Every supply of an ion source passes through this wall between air and vacuum, which ends a 304L neck of 190 × 184 mm and must go through a 195 port. Its air side drops 4 into a flange's 190.3 register, where twelve M6 screws on a 166 circle reach 9.5 past the register's floor and a 190 × 2.4 metal C-ring must be squeezed to 1.9; an annular lid, 45 to 75 in diameter and 2 thick, shuts in cooling water at 4 bar round the gas pipe. In x and y from the axis it takes the 19 mm gas pipe at (0, 0), 22 mm RF sleeves at (±22, -56), 12.6 mm high-voltage feedthroughs at (±58, 0), 6.35 × 0.9 water tubes at (±26, 55) and an M6 earth stud at (-48, 32), under 2.8 kN of air pressure and a 150 °C bake. 40 plates are made a year.

Nearly everything here is welded, so the plate is 304L like the neck. It is turned, because the C-ring needs a face whose tool marks run round with the seal and not across it. Ports and water ring are then milled.

A step of 184 × 1.9 on the air side sets the C-ring's squeeze: the plate stops on the flange when the ring is down from 2.4 to 1.9. The M6 holes lie inside the ring, on the air side. They are blind, 11.5 deep, and leave 6.5 mm to the vacuum.

The water ring is 10 wide and 5 deep below the lid's seat, which leaves 11 of the 18 mm. Even at 11 throughout, air pressure gives only 1.24 × 0.1 × 83² / 11² = 7 MPa.

A 183.6 spigot centres the neck. Round each 6.7 tube hole a groove 2 deep leaves a lip 1.15 thick. It melts evenly with the 0.9 tube wall, where the full plate would draw the heat away.

The model, in OpenSCAD:

```openscad
// Feedthrough plate.

$fn = 360;
eps = 0.01;

// vacuum inside and out
NECK_D = 190;
NECK_T = 3;
NECK_SEAT = 2;
// feedthrough plate; its blind holes lie on the air side of the seal
BASE_T = 18;
BASE_SCREW_COUNT = 12;
BASE_SCREW_R = 83;
BASE_TAP = 11.5;
C_SEAT_D = 184;
C_SEAT_H = 1.9;
// water ring round the gas inlet
CHANNEL_R = 30;
CHANNEL_W = 10;
CHANNEL_H = 5;
LID_W = 15;
LID_T = 2;
TUBE_HOLE_D = 6.7;
LINER_PORT_X = 55;
LINER_PORT_Y = 26;
LINER_ANGLE = 90;
// leaves the plate a thin lip to weld the tube to
TREPAN_D = 13;
TREPAN_W = 4;
TREPAN_H = 2;
RF_X = 22;
RF_Y = -56;
SLEEVE_D = 22;
INLET_D = 19;
SHV_R = 58;
SHV_D = 12.6;

function angles(count, start = 0) = [for (i = [0 : count - 1]) start + 360 * i / count];

function circle_points(radius, count, start = 0) =
    [for (a = angles(count, start)) [radius * cos(a), radius * sin(a)]];

function turn(p, a) = [p.x * cos(a) - p.y * sin(a), p.x * sin(a) + p.y * cos(a)];

BASE_SCREWS = circle_points(BASE_SCREW_R, BASE_SCREW_COUNT);
RF_PORTS = [[RF_X, RF_Y], [-RF_X, RF_Y]];
SHV_PORTS = circle_points(SHV_R, 2);
LINER_PORTS = [for (side = [-1, 1]) turn([LINER_PORT_X, side * LINER_PORT_Y], LINER_ANGLE)];

module ring(outside, bore, height) {
    linear_extrude(height)
        difference() {
            circle(d = outside);
            circle(d = bore);
        }
}

module rod(diameter, height) {
    cylinder(d = diameter, h = height);
}

module band(radius, width, bottom, top) {
    translate([0, 0, bottom])
        ring(2 * radius + width, 2 * radius - width, top - bottom);
}

module holes(diameter, points) {
    for (p = points)
        translate([p.x, p.y, -eps])
            rod(diameter, BASE_T + 2 * eps);
}

NECK_BORE = NECK_D - 2 * NECK_T;
BASE_SPIGOT_D = NECK_BORE - 0.4;

difference() {
    union() {
        rod(C_SEAT_D, C_SEAT_H);
        rod(BASE_SPIGOT_D, BASE_T);
        translate([0, 0, C_SEAT_H])
            rod(NECK_D, BASE_T - C_SEAT_H - NECK_SEAT);
    }

    // lid seat
    band(CHANNEL_R, LID_W + 0.4, -eps, LID_T);
    // water ring
    band(CHANNEL_R, CHANNEL_W, LID_T - eps, LID_T + CHANNEL_H);

    // gas inlet
    holes(INLET_D + 0.2, [[0, 0]]);
    // RF feedthroughs
    holes(SLEEVE_D + 0.2, RF_PORTS);
    // grid feedthroughs
    holes(SHV_D + 0.2, SHV_PORTS);
    // liner tube
    holes(TUBE_HOLE_D, LINER_PORTS);

    for (p = LINER_PORTS)
        translate([p.x, p.y, BASE_T - TREPAN_H])
            ring(TREPAN_D + TREPAN_W, TREPAN_D - TREPAN_W, TREPAN_H + eps);

    for (p = BASE_SCREWS)
        translate([p.x, p.y, -eps])
            rod(6, BASE_TAP + eps); // M6
}
```
